In a small unmanned aircraft this part takes the wing's pull into the pod's frame. Places are in mm: x from the middle, y aft from the wing's leading edge.
- Four M6 wing screws come down at x = ±75, y = 50 and 235. In flight they pull up with 920 N together.
- It spans from a 6 mm bulkhead (rear face y = −52) to a 9 mm firewall (front face y = 287.5). Both have mortises for it, 30 wide and 9 high, at x = ±45.
- Under each side, at x = ±80, a plywood web 6 thick and 18.5 high is glued to it from y = −52 to 262, notched for the wing screws' nuts. The web stands on a spruce longeron, 10 square, that runs on into the bulkhead and the firewall.
- The pod's shell is bonded on top. Its inside leaves a half width of about 90 at the front, 85 at y = 235 and 74 at the firewall.
- A petrol tank 124 wide, lying from y = 16 to 242 below, must lift out past it after moving 10 aft.
- A vent hose rises at x = −44, y = −27.
- Petrol may drip on it. 30 a year.

The plate is a frame round a large hole, loaded at four points and bonded to wood at both ends. Birch plywood glues well to its neighbours, and a laser cuts outline, tenons and openings in one go without tooling. Varnish keeps petrol out.

I make it 9 mm thick, which fills the mortises. Tenons 30 mm wide run 6 mm into the bulkhead and 9 mm into the firewall, so the joint locates itself in the jig.

The opening is 128 mm wide and runs from y = 14 to 281. That leaves 2 mm beside the tank and room for its move aft. Its corners have a 10 mm radius, so no crack starts there. A second window at the front passes the vent hose.

Beside the tank 19 to 22 mm of plate remains. The wing screws' holes are 7.7 mm for the barrels of M6 tee nuts, pressed in from below so that the pull seats them. Some 6 to 7 mm of wood stays on either side of each hole, for an average of 230 N a screw.

The plate can't carry that alone. Held only at its ends, 339.5 mm apart, each side would bend with 20 N m at the front screw. The 14.3 mm of wood left there would see 104 MPa, and birch plywood bears about 45. Glued to its web and longeron it is one beam 38 mm deep, which sees about 8 MPa at that screw. The web ends 25.5 mm ahead of the firewall, where each side still bends with 6.7 N m. The plate is 14.3 mm wide there and would see 35 MPa even without the longeron's help, so it holds, but with less to spare. So both webs must be glued on before the wing pulls.

The part in CadQuery (millimetres):

```python
"""Wing plate."""

import cadquery as cq

SIDES = (1, -1)  # port, starboard
GAP = 0.15  # bond line
PLY_T = 6
HEAVY_T = 9
WING_BOLT_X = 75
WING_BOLT_YS = (50, 235)
POD_WALL = 2
LAP_ROOT = 3
COWL_JOINT = 300
MAIN_BULKHEAD_Y = -58
FIREWALL_Y = COWL_JOINT - LAP_ROOT - 0.5 - HEAVY_T
PLATE_Z = -POD_WALL - GAP
DECK_TAB = (45, 30)
TANK_W = 124
WELL_YS = (14, 281)  # the opening under the wing


def rounded_box(limits, radius):
    (x0, x1), (y0, y1) = limits
    return (
        cq.Sketch()
        .push([((x0 + x1) / 2, (y0 + y1) / 2)])
        .rect(abs(x1 - x0), abs(y1 - y0))
        .reset()
        .vertices()
        .fillet(radius)
        .reset()
    )


WELL = ((-TANK_W / 2 - 2, TANK_W / 2 + 2), WELL_YS)
WING_BOLTS = [(s * WING_BOLT_X, y) for s in SIDES for y in WING_BOLT_YS]


def floor(z, thickness, edge, tab, tab_lengths, windows=(), holes=()):
    """A level plate with its top at z. edge: (half width, y) from front to back; tenons at both ends."""
    top = cq.Workplane("XY", origin=(0, 0, z))
    outline = [*edge, *((-x, y) for x, y in reversed(edge))]
    plate = top.polyline(outline).close().extrude(-thickness)
    for (_, y), length, way in zip((edge[0], edge[-1]), tab_lengths, (-1, 1)):
        tenons = [(s * tab[0], y + way * length / 2) for s in SIDES]
        plate = plate.union(top.pushPoints(tenons).rect(tab[1], length).extrude(-thickness))
    for limits in windows:
        plate = plate.cut(top.placeSketch(rounded_box(limits, 10)).extrude(-thickness))
    for x, y, d in holes:
        plate = plate.cut(top.pushPoints([(x, y)]).circle(d / 2).extrude(-thickness))
    return plate


edge = [(84, MAIN_BULKHEAD_Y + PLY_T), (86, 40), (85, 235), (72, FIREWALL_Y)]

result = floor(
    PLATE_Z,
    HEAVY_T,
    edge,
    DECK_TAB,
    (PLY_T, HEAVY_T),
    [WELL, ((-50, 50), (-38, -4))],
    holes=[(x, y, 7.7) for x, y in WING_BOLTS],
)
```
